Behind a lockable flap, a robot has a row of service fittings. This part carries them and closes the recess. Positions are from its centre, x across and y up.

- It screws to the back of a frame, 278 × 84 mm with 8.5 mm corners, by 2.9 mm tapping screws at (±135.5, ±25). The frame's opening is 264 × 70 mm.
- Fittings, as thread and head diameter: key switch M22, 30; reset button M16, 18; charging jack M20, 25; network and USB ports M22, 29 each; brake release knob M16, 24. Each is held by a nut behind.
- The flap's lock hangs in at (0, 18). Its nut is 22 mm across and lies 18.5 mm over the panel; its cam sweeps a 20 mm radius, 5.4 mm above the panel. The ports stand 8 mm high and the knob 17 mm.
- The knob is pulled by hand with some force.
- Damp air; 100 a year.

Six round fittings in a flat closure make a sheet part. It is 2 mm aluminium 5052, laser-cut in one pass and powder coated; 2 mm is stiff enough for a pull on the knob and thin enough for every fitting's nut.

The lock decides the middle. The release knob is too tall to lie under it, so it sits at (0, −15), 10 mm clear of the lock's nut. The ports are taller than the cam's gap, so they stand outside its sweep, at x −38 and +44.

The others share that row at y 0: jack at −80, reset button at −112 and key switch at +92. The closest heads, jack and button, are 10.5 mm apart, and their nuts can still be turned.

Holes are 0.3 mm over the thread. The outline matches the frame's, and four 3.2 mm holes take its screws.

The model, in FreeCAD:

```python
"""Interface panel."""

import FreeCAD as App
import Part
from FreeCAD import Vector

COLLAR = (278, 84)
PANEL_T = 2
PANEL_SCREWS = (271, 50)
KEY_X, BUTTON_X, JACK_X, LAN_X, USB_X = 92, -112, -80, -38, 44
RELEASE_AT = (0, -15)
SIDES = (1, -1)


def grid(dx, dy, z=0):
    return [Vector(i * dx / 2, j * dy / 2, z) for i in SIDES for j in SIDES]


def drill(places, d, depth):
    """Holes that run down from each place."""
    return [Part.makeCylinder(d / 2, depth + 0.5, p - Vector(0, 0, depth)) for p in places]


PANEL_UNITS = [(KEY_X, 22), (BUTTON_X, 16), (JACK_X, 20), (LAN_X, 22), (USB_X, 22)]  # place and thread

plate = Part.makeBox(COLLAR[0], COLLAR[1], PANEL_T, Vector(-COLLAR[0] / 2, -COLLAR[1] / 2, -PANEL_T))
plate = plate.makeFillet(8.5, [e for e in plate.Edges if e.BoundBox.ZLength > PANEL_T / 2])

holes = []
for x, thread in PANEL_UNITS:
    holes += drill([Vector(x, 0, 0)], thread + 0.3, 3)
holes += drill([Vector(*RELEASE_AT, 0)], 16.3, 3)
holes += drill(grid(*PANEL_SCREWS), 3.2, 3)

result = plate.cut(holes)
Part.show(result)
```
